Design the piece that grips a 12.0 ± 0.1 mm nylon tube in a push-in air port. The tube slides in freely, can't be pulled back, and is let go when a collar is pressed.

Zero is the ledge the piece rests on, 16.8 mm inside, in an 18.5 mm body bore; plus is toward the mouth. Below the ledge a 30° cone narrows to 12.3 mm at -3.9. A sleeve's flat face at +0.45 takes the load, after a little free play. Inside 15.9 mm across, that face turns down in a hollow of 1.25 mm radius.

The collar's nose is a ring 13.3 mm across. It rests on your piece at -0.65 and is pressed to -1.35, which must free the tube; your piece returns it.

Pull: 340 N without lasting set, 679 N once without letting go. The ledge also pushes outward, with 176 N and 528 N. Dry air, -20 to +80 °C, 300,000 a year.

One springy stamping can grip, release and return the collar. I use 0.25 mm stainless 301 strip, rolled to 1,400 MPa, in a progressive die.

Twelve teeth share the pull, 28 N each at 340 N. They stand at the corners of a twelve-sided rim, 18.4 mm across its rounded corners. Its straight links, 0.85 mm wide, take the bite in tension and bend as the teeth swing.

The teeth lean 55° toward the cone and leave an 11.4 mm opening, 0.5 mm under the smallest tube. With their tips 2 mm down, the collar's 0.7 mm stroke swings them about 12° and opens them to about 12.3 mm. At 30° they would have to swing about 19° for that.

The bends have a 1.0 mm inside radius, four thicknesses, so their backs fit the sleeve's hollow. The tips are hollowed to the tube, and the punched hole's burr side forms the biting edge, so the part isn't tumbled. Both pulls are still to be tested.

CAD program (build123d, mm):

```python
"""Grip washer. Axis Z, from the rim's inner face; the teeth lean toward -Z."""

from math import cos, hypot, pi, radians, sin, tan
from build123d import *

TUBE_D = 12.0  # push-in port to ISO 14743
SEAT_D = 18.5
STRIP_T = 0.25
WASHER_RIM = 0.85
WASHER_D, WASHER_CORNER_R = SEAT_D, 2.0  # across its corners before they are rounded
TEETH, ROOT_W, TIP_W, ROOT_FILLET = 12, 1.2, 2.1, 0.6
BEND_R, TOOTH_ANGLE = 4 * STRIP_T, 55  # long, steep teeth swing little, so the rim stays elastic
BITE_D = TUBE_D - 0.6  # opening of the free teeth
RIM_INNER_R = WASHER_D / 2 - WASHER_RIM / cos(pi / TEETH)
ROOT_X = RIM_INNER_R - ROOT_W / 2 * tan(pi / TEETH)  # where a tooth's flanks meet the links
BEND_X = ROOT_X - 1.1 * STRIP_T  # where its bend starts
BACK_R, TOOTH = BEND_R + STRIP_T, radians(TOOTH_ANGLE)
BLADE_X, BLADE_Z = BEND_X - BACK_R * sin(TOOTH), BACK_R * cos(TOOTH) - BEND_R  # where a blade's upper face starts
BLADE_L = (BLADE_X - BITE_D / 2) / cos(TOOTH)
BEND_L = TOOTH * (BEND_R + STRIP_T / 2)
TIP_R = BEND_X - BEND_L - BLADE_L  # the hole in the flat, whose burr side becomes the biting edges
FLANK_L = BLADE_L + 0.2  # a blade widens over this length, on into that hole

with BuildSketch() as plan:  # the rim, and the roots of the teeth
    RegularPolygon(WASHER_D / 2, TEETH)
    fillet(plan.vertices(), WASHER_CORNER_R)
    RegularPolygon(RIM_INNER_R, TEETH, mode=Mode.SUBTRACT)
    with PolarLocations(BEND_X - BACK_R, TEETH):
        Rectangle(WASHER_RIM + BACK_R, ROOT_W, align=(Align.MIN, Align.CENTER))
    fillet([v for v in plan.vertices() if abs(Vector(v).length - hypot(ROOT_X, ROOT_W / 2)) < 1e-3], ROOT_FILLET)
with BuildPart() as tooth:
    with BuildSketch(Plane.YZ.offset(BEND_X)):
        Rectangle(TIP_W, STRIP_T, align=(Align.CENTER, Align.MIN))
    revolve(axis=Axis((BEND_X, 0, -BEND_R), (0, -1, 0)), revolution_arc=TOOTH_ANGLE)
    extrude(plan.sketch, amount=BEND_R, both=True, mode=Mode.INTERSECT)
    with BuildSketch(Plane(Location((BLADE_X, 0, BLADE_Z), (0, -TOOTH_ANGLE, 0)))):
        Polygon((0, -ROOT_W / 2), (0, ROOT_W / 2), (-FLANK_L, TIP_W / 2), (-FLANK_L, -TIP_W / 2), align=None)
        with Locations((-BLADE_L - TIP_R, 0)):  # biting edge, hollowed to the tube
            Circle(TIP_R, mode=Mode.SUBTRACT)
    extrude(amount=-STRIP_T)
with BuildPart() as washer:
    with BuildSketch():  # what stays flat
        add(plan.sketch)
        with PolarLocations(BEND_X, TEETH):
            Rectangle(2 * BACK_R, TIP_W, align=(Align.MAX, Align.CENTER), mode=Mode.SUBTRACT)
    extrude(amount=STRIP_T)
    with PolarLocations(0, TEETH):
        add(tooth.part)

result = washer.part
```
